- Delivers a servo's torque: 2.94 N m at stall, with 147 N of side force from a crank.
- Datum: z = 0 at the upper face of the lower bearing, z pointing out of the servo.
- Ball bearings, 6 mm bore: z -3.5 to 0 and z 11.8 to 15.3. The shaft must slide into both and float about 0.1 mm.
- Driven by a 15-tooth pinion, module 0.4, profile shift +0.4, 11.4 mm away, with teeth from z 3.55 to 8.5; ratio 2.8:1.
- A 15.55 mm gear turns on the pinion's axis from z 8.5 to 11.5, so its tips pass 3.6 mm from the shaft's axis.
- Case: end wall 8.8 mm from the axis; 6.2 mm hole up to z 17.5.
- Customer's horn: 5 mm hexagon socket, 3.5 mm deep, from z 18 outward, with a central M3 screw.
- Inner end: carries a magnet cup of 4 mm bore.
- 1,500 a year.

With 2.94 N m to pass and little room round the axis, wheel, journals and hexagon are one piece. It is turned from 16MnCr5, the hexagon milled and the 42 teeth hobbed, then case-hardened and ground at the journals. Nickel protects it outside.

The neighbouring gear limits the collar to 6.8 mm, which clears its tips by 0.2 mm and still leaves a 0.4 mm shoulder for each bearing. The shoulders are 11.7 mm apart between bearings 11.8 mm apart, which gives the 0.1 mm float. Journals of 5.994 mm slide in the inner rings, and the hexagon's 5.77 mm corners pass through them too.

The wheel is 4.5 mm wide for 2.94 / 0.0084 = 350 N on its teeth, with 0.5 mm fillets where it meets the collar. The weakest section is the hexagon round the M3 thread: 2,940 / 21.4 mm³ = 137 MPa in torsion. A 4 mm spigot takes the magnet cup.

CAD program (FreeCAD, mm):

```python
"""Output shaft. Wheel, journals and hexagon in one piece.

Here z = 0 is the servo's rear face, 24 mm below the upper face of the lower bearing; z points out of the servo.
"""

import math
import FreeCAD as App
import Part
from FreeCAD import Vector

HEIGHT = 45.8
LEAD_IN = 0.3
Z_CEILING = 35.8
Z_RECESS = 24
PRESSURE_ANGLE = 20
MODULE, TEETH, SHIFT, THINNING, TOPPING = 0.4, 42, -0.4, 0.02, 0.015  # the output wheel
GEAR_GAP = 0.35
GEAR_EDGE = 0.1
BUSH_PROUD = 0.3
SHIM = 0.2
WHEEL_1_WIDTH = 1.2
WHEEL_2_WIDTH = 1.4
OUTPUT_WIDTH = 4.5
Z_GEAR_1 = Z_RECESS + BUSH_PROUD
Z_WHEEL_2 = Z_GEAR_1 + WHEEL_1_WIDTH + GEAR_GAP
Z_SHIM = Z_WHEEL_2 + WHEEL_2_WIDTH + 0.1
Z_GEAR_3 = Z_SHIM + SHIM
Z_OUTPUT_WHEEL = Z_GEAR_3 + 0.1
SHAFT_D = 6
HEX_FLATS = 5
HEX_CORNERS = HEX_FLATS / math.cos(math.radians(30))
Z_HEX = 42
M3, M3_THREAD = 3, 6  # for the horn screw
COLLAR_D, COLLAR_FILLET, SPIGOT_D, SPIGOT_LENGTH, SPIGOT_PLAY = 6.8, 0.5, 4, 1.2, 0.03
BEARING_WIDTH = 3.5
SHAFT_JOURNAL = SHAFT_D - 0.006
Z_LOW_BEARING, Z_TOP_BEARING, SHAFT_FLOAT = Z_RECESS - BEARING_WIDTH, Z_CEILING, 0.1
Z_SPIGOT, Z_COLLAR = Z_LOW_BEARING - 0.1, Z_TOP_BEARING - SHAFT_FLOAT


def edges_at(part, z):
    """The edges that lie in the plane at height z."""
    return [e for e in part.Edges if abs(e.BoundBox.ZMin - z) < 1e-4 and abs(e.BoundBox.ZMax - z) < 1e-4]


def polar(r, a, z):
    return Vector(r * math.cos(a), r * math.sin(a), z)


def hexagon_outline(z):
    corners = [polar(HEX_CORNERS / 2, math.radians(60 * k), z) for k in range(6)]
    return Part.Face(Part.makePolygon(corners + corners[:1]))


def half_tooth(radius):
    """Half the angle of an involute tooth at a radius."""
    alpha, pitch_r = math.radians(PRESSURE_ANGLE), MODULE * TEETH / 2
    thickness = MODULE * (math.pi / 2 + 2 * SHIFT * math.tan(alpha)) - THINNING
    involute = lambda a: math.tan(a) - a
    return thickness / (2 * pitch_r) + involute(alpha) - involute(math.acos(min(1, pitch_r * math.cos(alpha) / radius)))


def teeth_outline(z):
    """The output wheel's section with a tooth on +X and rounded roots."""
    tip = MODULE * (TEETH + 2 + 2 * SHIFT) / 2 - TOPPING
    root = MODULE * (TEETH - 2.5 + 2 * SHIFT) / 2
    base = MODULE * TEETH / 2 * math.cos(math.radians(PRESSURE_ANGLE))
    foot = max(base, root + 0.55 * MODULE)
    flank, pitch = [foot, foot + 0.4 * (tip - foot), tip], 2 * math.pi / TEETH
    edges = []
    for middle in (k * pitch for k in range(TEETH)):
        arcs = [
            [polar(r, middle - half_tooth(r), z) for r in flank],
            [polar(tip, middle + side * half_tooth(tip), z) for side in (-1, 0, 1)],
            [polar(r, middle + half_tooth(r), z) for r in reversed(flank)],
            [polar(foot, middle + half_tooth(foot), z), polar(root, middle + pitch / 2, z),
             polar(foot, middle + pitch - half_tooth(foot), z)],
        ]
        edges += [Part.Arc(*points).toShape() for points in arcs]
    return Part.Face(Part.Wire(edges))


def shaft_profile():
    """Diameter and height of each corner of the turned shaft, from its inner end to the hexagon."""
    z_end = Z_SPIGOT - SPIGOT_LENGTH
    spigot = SPIGOT_D - SPIGOT_PLAY
    return [(0, z_end), (spigot - 2 * LEAD_IN, z_end), (spigot, z_end + LEAD_IN), (spigot, Z_SPIGOT),
            (SHAFT_JOURNAL - 2 * LEAD_IN, Z_SPIGOT), (SHAFT_JOURNAL, Z_SPIGOT + LEAD_IN), (SHAFT_JOURNAL, Z_RECESS),
            (COLLAR_D, Z_RECESS), (COLLAR_D, Z_COLLAR), (SHAFT_JOURNAL, Z_COLLAR),
            (SHAFT_JOURNAL, Z_HEX - LEAD_IN), (HEX_CORNERS, Z_HEX), (0, Z_HEX)]


profile = [Vector(d / 2, 0, z) for d, z in shaft_profile()]
shaft = Part.Face(Part.makePolygon(profile + profile[:1])).revolve(Vector(0, 0, 0), Vector(0, 0, 1), 360)
wheel = teeth_outline(Z_OUTPUT_WHEEL).extrude(Vector(0, 0, OUTPUT_WIDTH))
hexagon = hexagon_outline(Z_HEX).extrude(Vector(0, 0, HEIGHT - Z_HEX))
shaft = shaft.fuse(wheel).fuse(hexagon)

# the collar's circles are the only closed edges on the wheel's two sides
at_collar = [e for z in (Z_OUTPUT_WHEEL, Z_OUTPUT_WHEEL + OUTPUT_WIDTH) for e in edges_at(shaft, z) if e.isClosed()]
shaft = shaft.makeFillet(COLLAR_FILLET, at_collar)

# the screw hole's mouth and the hexagon's end get the same chamfer
shaft = shaft.cut(Part.makeCylinder(M3 / 2, M3_THREAD, Vector(0, 0, HEIGHT - M3_THREAD)))
shaft = shaft.makeChamfer(GEAR_EDGE, edges_at(shaft, HEIGHT))

result = shaft
Part.show(result)
```
